Users of a school microscope move the slide sideways with the lower of two coaxial knobs that hang under the stage, about two turns from end to end. This knob fits a 4.96 mm steel shaft with a flat 9 mm long, 4.4 mm across, and an M2 thread in its end; measured up from that end, the upper knob's rim, 25.5 mm outside and 20.9 mm inside, begins at 8 mm, and a fixed sleeve ends at 10 mm, against which a spring washer of 5.3 x 10 mm must be held at a height of 0.5 mm. Fingers must tell the two knobs apart without looking, pupils force them at the stops with some 20 N at the rim, both are wiped with 70% ethanol, and the yearly quantity is 20,000.

Moulded in black ABS, the knob gets its grip, hub and D-shaped hole in one shot. At 22 mm it is clearly smaller to the touch than the one above.

The hub has a 2 mm floor under the shaft's end. The M2 screw clamps this floor against the steel, which puts the hub's top face 9.5 mm above the shaft end. The washer's 0.5 mm is thus set by the moulding, and not by how hard the screw is tightened.

The D-shaped hole is 8 mm long to spread the torque over the plastic. Its draft makes it tightest at the shaft's end, so its core must leave upward. The hole is 5.2 mm wide at its top, so the round mouth above it, 1.5 mm long, is opened to 5.3 mm. A mouth of 5.1 mm would still clear the shaft, but the core would catch in it by 0.05 mm a side.

The skirt is open below, so its wall can stay near 2.2 mm and the core pulls straight out. The screw head sits 5 mm up inside, out of the fingers' way. Sixteen flutes, 0.7 to 0.9 mm deep, give grip and leave about 1.4 mm of wall.

The part in CadQuery (millimetres):

```python
"""Cross knob, the way up that it is fitted. The shaft's end, from which the brief measures, is at z = 80 (AXLE_END)."""

from math import sqrt
import cadquery as cq

AXLE_D = 5
POST_Z = (90, 144)
AXLE_END = 80
X_KNOB = (22, 71, 86)


def revolved(profile):
    """Corners (diameter, height), turned about z."""
    return (
        cq.Workplane("XZ")
        .polyline([(d / 2, z) for d, z in profile])
        .close()
        .revolve(360, (0, 0, 0), (0, 1, 0))
    )


def flatted(d, left, z):
    """A round with one flat, toward +x."""
    x = left - d / 2
    y = sqrt((d / 2) ** 2 - x**2)
    return (
        cq.Workplane("XY", origin=(0, 0, z))
        .moveTo(x, -y)
        .lineTo(x, y)
        .threePointArc((-d / 2, 0), (x, -y))
        .close()
    )


AXLE_FLAT = (4.4, AXLE_END + 9)


def flutes(d, bottom, top, count):
    flute = cq.Solid.makeCone(1.2, 1.35, top - bottom).rotate(
        cq.Vector(0, 0, 0), cq.Vector(0, 1, 0), -0.6
    )
    return (
        cq.Workplane("XY", origin=(0, 0, bottom))
        .polarArray(d / 2 + 0.5, 0, 360, count)
        .eachpoint(lambda loc: flute.moved(loc), useLocalCoordinates=True)
    )


d, bottom, top = X_KNOB
knob = revolved([
    (d - 4.4, bottom), (d, bottom), (d - 0.3, top), (17, top), (17, top + 1.8), (9.8, top + 1.8),
    (9.8, POST_Z[0] - 0.5), (AXLE_D + 0.3, POST_Z[0] - 0.5), (AXLE_D + 0.3, AXLE_FLAT[1] - 1),  # lets the socket's core out upward
    (2.4, AXLE_FLAT[1] - 1), (2.4, AXLE_END - 2), (8.8, AXLE_END - 2), (9, top - 1.5), (d - 4.8, top - 1.5),
])

# the outer top edge, second largest circle of the knob
knob = knob.edges(cq.selectors.RadiusNthSelector(-2)).fillet(0.8)

socket = flatted(AXLE_D + 0.2, AXLE_FLAT[0] + 0.2, AXLE_FLAT[1] - 1).extrude(
    AXLE_END - (AXLE_FLAT[1] - 1), taper=0.5
)
knob = knob.cut(socket).cut(flutes(d, bottom - 0.1, top + 0.1, 16))

result = knob
```
